At the rear of a servo motor, a housing surrounds the encoder and carries the signal socket; 2,000 a year, proof against water jets. From its front face and the shaft's axis: the brake in front has a 70 mm recess 2.5 mm deep and M4 threads on a 79 mm circle at the diagonals. A 7 mm lead hole in its face, 44.5 mm above the axis, lies in a rib that stands out to about 54 mm. The encoder, 58 mm across, starts 6.5 mm behind. Its sprung torque arm has a 54 mm ring at 2 mm, and two feet on 10 mm wide legs, 29.4 mm from the axis, that need M3 threads 38 mm to each side on a face at 6 mm. The socket's 26 mm square flange sits 21 mm behind, at 45° upward, with M3 screws at ±9.9 mm and an 18 mm O-ring. A sensor lead's 5 mm connector comes through 42 mm above the axis. The rear cover meets it at 35 mm, over a 1 mm rubber gasket, with M4 screws at (±38, ±11) mm.

I make it a cup with its floor to the front. The floor is 6 mm thick, so its inner face is just where the torque arm's feet sit. A 62 mm hole lets the arm's 54 mm ring lie within the floor's thickness, with 4 mm to spare round the ring and about 1.5 mm at the legs. Screws to the brake go in from inside, where they need no seal. Liquid sealant closes the joint outside them, and a short rib on top carries it round the brake's lead hole.

The wall is fluted outside, about 100 mm across, and about 2.7 mm thick at its thinnest, in the flutes at the rear joint. Two pairs of bosses run along it for the cover's screws.

For the socket a flat pad stands 51.5 mm from the axis. The wall behind it is thick enough for blind M3 holes, so water can't follow the threads in. The cable hole is 16 mm and stays inside the O-ring.

Die casting in A380 forms floor, wall, bosses and pad with draft towards the rear. The spigot is turned, the joint face and pad are milled, and the screw and cable holes are drilled.

The model, in FreeCAD:

```python
"""Encoder housing. Z runs forward along the shaft's axis, with the front face at Z = -248, and Y is up."""

import FreeCAD as App
import Part
from FreeCAD import Vector
from math import atan2, cos, degrees, hypot, radians, sin, tan

DRAFT = 1  # degrees, outside and on the bosses for the cover's screws
CORE_DRAFT = 2  # degrees, on the spigot
DIE_STOCK = 0.5
DIE_RADIUS = 1
LEAD_IN = 0.5
DIAGONALS = (45, 135, 225, 315)
PITCH = {3: 0.5, 4: 0.7, 5: 0.8, 6: 1, 10: 1.5}  # ISO coarse threads
CLEAR = {3: 3.4, 4: 4.5, 5: 5.5, 6: 6.6}
ORIGIN, X, Y, Z = Vector(0, 0, 0), Vector(1, 0, 0), Vector(0, 1, 0), Vector(0, 0, 1)


def polar(radius, angle, centre=(0, 0)):
    return centre[0] + radius * cos(radians(angle)), centre[1] + radius * sin(radians(angle))


def corners(x, y):
    return [(x, y), (-x, y), (-x, -y), (x, -y)]


MAGNET_REAR = -248
CABLE_RIB_R = 8.5
CABLE_RIB_UP = 45.5
FLUTES, FLUTE_R, FLUTE_DEPTH = 32, 9, 1.2
CASE_R, CASE_COLLAR, CASE_REAR, CASE_INNER_R, CASE_FLOOR, CASE_BUMP = 50, -251, -283, 44.5, -254, -254.5
CASE_SPIGOT, CASE_SPIGOT_LENGTH, CASE_HOLE = 70, 2, 62
CASE_SCREWS, ARM_SCREWS = [polar(39.5, a) for a in DIAGONALS], [(38, 0), (-38, 0)]
CASE_CABLE_UP, CASE_CABLE_HOLE = 42, 5
SIGNAL_ANGLE, SIGNAL_AT, SIGNAL_PAD, SIGNAL_PAD_WIDTH, SIGNAL_HOLE = 45, -269, 51.5, 28, 16
SIGNAL_SCREWS = corners(9.9, 9.9)  # M23 flange socket, 26 square
SIGNAL_SCREW_HOLE = (5.3, 4.4)
LID_SCREWS = corners(38, 11)


def disc(radius, start, end, draft, at=(0, 0), sweep=360):
    """A disc drawn from one station to another, narrowing by the draft."""
    far = radius - abs(end - start) * tan(radians(draft))
    (low, r1), (high, r2) = sorted([(start, radius), (end, far)])
    return Part.makeCone(r1, r2, high - low, Vector(*at, low), Z, sweep)


def wedge(width, start, end, inner, outer, angle):
    """A block between two distances from the axis, its sides narrowing by the draft from start to end."""
    near = width / 2
    far = near - abs(end - start) * tan(radians(DRAFT))
    points = [Vector(inner, y, z) for y, z in ((-near, start), (near, start), (far, end), (-far, end))]
    block = Part.Face(Part.makePolygon(points + points[:1])).extrude(Vector(outer - inner, 0, 0))
    return block.rotated(ORIGIN, Z, angle)


def turned(profile):
    """A profile of (diameter, station) revolved about the Z axis."""
    points = [Vector(d / 2, 0, z) for d, z in profile]
    return Part.Face(Part.makePolygon(points + points[:1])).revolve(ORIGIN, Z, 360)


def drill_depth(size, thread):
    return thread + 3 * PITCH[size]


def drill_point(diameter):
    return diameter / 2 / tan(radians(70))


def holes(places, diameter, depth, thread=None):
    """Holes against the Z of each place. With a thread of that length, diameter is its size and the tap drill runs on."""
    core = diameter - PITCH[diameter] if thread else diameter
    steps = [(diameter, -thread), (core, -thread)] if thread else []
    tool = turned([(0, 0), (diameter, 0), *steps, (core, -depth), (0, -depth - (drill_point(core) if thread else 0))])
    return [tool.transformed(place.toMatrix()) for place in places]


def tapped(places, size, thread):
    return holes(places, size, drill_depth(size, thread), thread)


def on_face(points, station, way=1):
    """Places on a face across the axis that looks forward (1) or back (-1)."""
    return [App.Placement(Vector(x, y, station), App.Rotation(X, 0 if way > 0 else 180)) for x, y in points]


def fluted(radius, start, end):
    # the seam lies under the signal pad
    body = disc(radius, start, end, DRAFT).rotated(ORIGIN, Z, SIGNAL_ANGLE)
    flute = disc(FLUTE_R, start, end, -DRAFT, (radius + FLUTE_R - FLUTE_DEPTH, 0))
    return body.cut([flute.rotated(ORIGIN, Z, (i + 0.5) * 360 / FLUTES) for i in range(FLUTES)])


def lid_bosses(width, start, end):
    """Bosses with a round inner end, running out into the wall."""
    bosses = []
    for x, y in LID_SCREWS:
        angle, reach = degrees(atan2(y, x)), hypot(x, y)
        bosses.append(disc(width / 2, start, end, DRAFT, (x, y), 180).rotated(Vector(x, y, 0), Z, angle + 90))
        bosses.append(wedge(width, start, end, reach, reach * 1.18, angle))
    return bosses


def encoder_housing_casting():
    s, front = DIE_STOCK, MAGNET_REAR + DIE_STOCK
    # the seam lies under a boss
    hollow = disc(CASE_INNER_R + 1, CASE_REAR - s, CASE_FLOOR, 1.5).rotated(ORIGIN, Z, degrees(atan2(11, 38)))
    hollow = hollow.cut(lid_bosses(8.5, CASE_FLOOR, CASE_REAR - s))

    part = disc(CASE_R + 0.3, front, CASE_COLLAR, DRAFT).rotated(ORIGIN, Z, SIGNAL_ANGLE)
    part = part.multiFuse([
        fluted(CASE_R, CASE_COLLAR, CASE_REAR - s),
        disc(CABLE_RIB_R, front, CASE_BUMP, 5, (0, CABLE_RIB_UP)),
        wedge(SIGNAL_PAD_WIDTH + 1, front, CASE_REAR - s, SIGNAL_PAD - 10, SIGNAL_PAD, SIGNAL_ANGLE),
        disc(CASE_SPIGOT / 2 + s + 0.1, front, front + CASE_SPIGOT_LENGTH, CORE_DRAFT),
    ]).removeSplitter()
    part = part.cut(hollow)
    part = part.cut(turned([
        (0, CASE_FLOOR),
        (CASE_HOLE + 1, CASE_FLOOR),
        (CASE_HOLE, front),
        (CASE_HOLE + 0.3, front + CASE_SPIGOT_LENGTH),
        (0, front + CASE_SPIGOT_LENGTH),
    ]))

    # round the floor's outline, but not the edge of the bore
    outline = [
        e for e in part.Edges
        if all(abs(v.Z - CASE_FLOOR) < 0.01 and hypot(v.X, v.Y) > CASE_HOLE / 2 + 1 for v in e.Vertexes)
    ]
    return part.makeFillet(DIE_RADIUS, outline)


def case_spigot():
    return [
        (CASE_SPIGOT - 1.06, MAGNET_REAR + CASE_SPIGOT_LENGTH),
        (CASE_SPIGOT - 0.06, MAGNET_REAR + CASE_SPIGOT_LENGTH - LEAD_IN),
        (CASE_SPIGOT - 0.06, MAGNET_REAR),
    ]


SIGNAL_PLACE = App.Placement(
    Vector(*polar(SIGNAL_PAD, SIGNAL_ANGLE), SIGNAL_AT),
    App.Rotation(Z, SIGNAL_ANGLE) * App.Rotation(Y, 90),
)
LID_THREAD = 12.5

part = encoder_housing_casting()
part = part.common(turned([
    (0, MAGNET_REAR + CASE_SPIGOT_LENGTH),
    *case_spigot(),
    (120, MAGNET_REAR),
    (120, CASE_REAR),
    (0, CASE_REAR),
]))

tools = holes([SIGNAL_PLACE], SIGNAL_HOLE, 9)
tools += holes([SIGNAL_PLACE * App.Placement(Vector(x, y, 0), App.Rotation()) for x, y in SIGNAL_SCREWS], 3, *SIGNAL_SCREW_HOLE)
for points, diameter in ((CASE_SCREWS, CLEAR[4]), (ARM_SCREWS, 3), ([(0, CASE_CABLE_UP)], CASE_CABLE_HOLE)):
    tools += holes(on_face(points, MAGNET_REAR), diameter, MAGNET_REAR - CASE_FLOOR + DIE_RADIUS)
tools += tapped(on_face(LID_SCREWS, CASE_REAR, -1), 4, LID_THREAD)

result = part.cut(tools)
Part.show(result)
```
